An air-cooled aluminium disc, 150 mm across, has ring channels 8 mm wide milled in its top, joined to the air holes by two radial ones 7 mm wide along y, and this cover must seal them, holding air at up to 6.5 bar and about 245 °C in a vacuum chamber. On it stands a ram's flange, 74 mm across, that presses with 4.4 kN and passes air through two 3.5 mm holes 10 mm either side of the centre along y, each sealed by an O-ring on the cover's face. Screws of M4 pass at radius 32 (four, at 45°), the disc's M4 threads for three screws from below stay open at radius 68 (at 15°, 135° and 255°), a 9 mm spring passes the centre, and a thread is vented at radius 66.5 and 270°; make 25 a year.

I braze the cover on, and that decides the material: in the same 6061 as the disc, the cover grows with it and the joint isn't sheared at every heating. It is laser-cut from sheet, as every feature goes straight through.

I make it 2 mm thick. The 6.5 bar are by gauge, and the vacuum outside adds 1 bar. Over an 8 mm channel, 7.5 bar bends it with 0.75 × 8² / (2 × 2²) = 6 MPa, little even for aluminium softened by heat, and the ram's force passes through it into the metal beneath as plain compression, as the ram's 6 mm steel flange bridges the radial channels.

The outline matches the disc at 150 mm. The centre hole is 10.5 mm, so that a slight shift in brazing can't foul the spring. The screws and the open threads get 4.5 mm holes, the air 3.5 mm and the vent 2 mm. After brazing the faces are polished and left bare, because a bright surface takes up less radiant heat and the O-rings need a smooth seat.

The part in build123d (millimetres):

```python
"""Cooler lid."""

from math import cos, radians, sin
from build123d import *

MIDDLE = [(0, 0)]
CUT = Mode.SUBTRACT


def polar(radius, *angles):
    return [(radius * cos(radians(a)), radius * sin(radians(a))) for a in angles]


def bolt_circle(radius, count, start=0):
    return polar(radius, *(start + 360 * k / count for k in range(count)))


def on_top(points, z):
    return [Pos(x, y, z) for x, y in points]


def within(frames, places):
    return [frame * place for frame in frames for place in places]


CLEAR = {2: 2.4, 2.5: 2.9, 3: 3.4, 4: 4.5, 5: 5.5, 6: 6.6, 8: 9}
PLATEN_D = 150
HEATER_SCREW_R = 68
HEATER_SCREWS = bolt_circle(HEATER_SCREW_R, 3)
COOLER_LID_T = 2
TOP_HEATER_TURN = 255
FINGER_ANGLE = 270
RAM_SCREWS = bolt_circle(32, 4, 45)
RAM_PASSAGE_R = 10
RAM_PASSAGES = polar(RAM_PASSAGE_R, 90, 270)
RAM_PASSAGE_D = 3.5
BOW_SPRING_ROOM = 10


def disc(d, z0, z1, at=MIDDLE, mode=Mode.ADD):
    with Locations(*at), Locations((0, 0, (z0 + z1) / 2)):
        Cylinder(d / 2, abs(z1 - z0), mode=mode)


def bore(d, z0, z1, at=MIDDLE):
    disc(d, z0, z1, at, CUT)


def turned(points, at=MIDDLE, mode=Mode.ADD):
    """A section of (diameter, z) points, revolved about z."""
    with BuildSketch(Plane.XZ) as section:
        Polygon(*[(d / 2, z) for d, z in points], align=None)
    solid = revolve(section.sketch, Axis.Z, mode=Mode.PRIVATE)
    with Locations(*at):
        add(solid, mode=mode)


def ring(inside, outside, z0, z1, at=MIDDLE, mode=Mode.ADD):
    turned([(inside, z0), (outside, z0), (outside, z1), (inside, z1)], at, mode)


def top_cooler_holes(thickness, screw_hole):
    """The holes over the disc's threads at radius 68, and the vent at radius 66.5."""
    bore(screw_hole, 0, thickness, within([Rot(0, 0, TOP_HEATER_TURN)], on_top(HEATER_SCREWS, 0)))
    bore(2, 0, thickness, polar(PLATEN_D / 2 - 8.5, FINGER_ANGLE))


with BuildPart() as lid:
    ring(BOW_SPRING_ROOM + 0.5, PLATEN_D, 0, COOLER_LID_T)
    bore(RAM_PASSAGE_D, 0, COOLER_LID_T, RAM_PASSAGES)
    bore(CLEAR[4], 0, COOLER_LID_T, RAM_SCREWS)
    top_cooler_holes(COOLER_LID_T, CLEAR[4])

result = lid.part
```
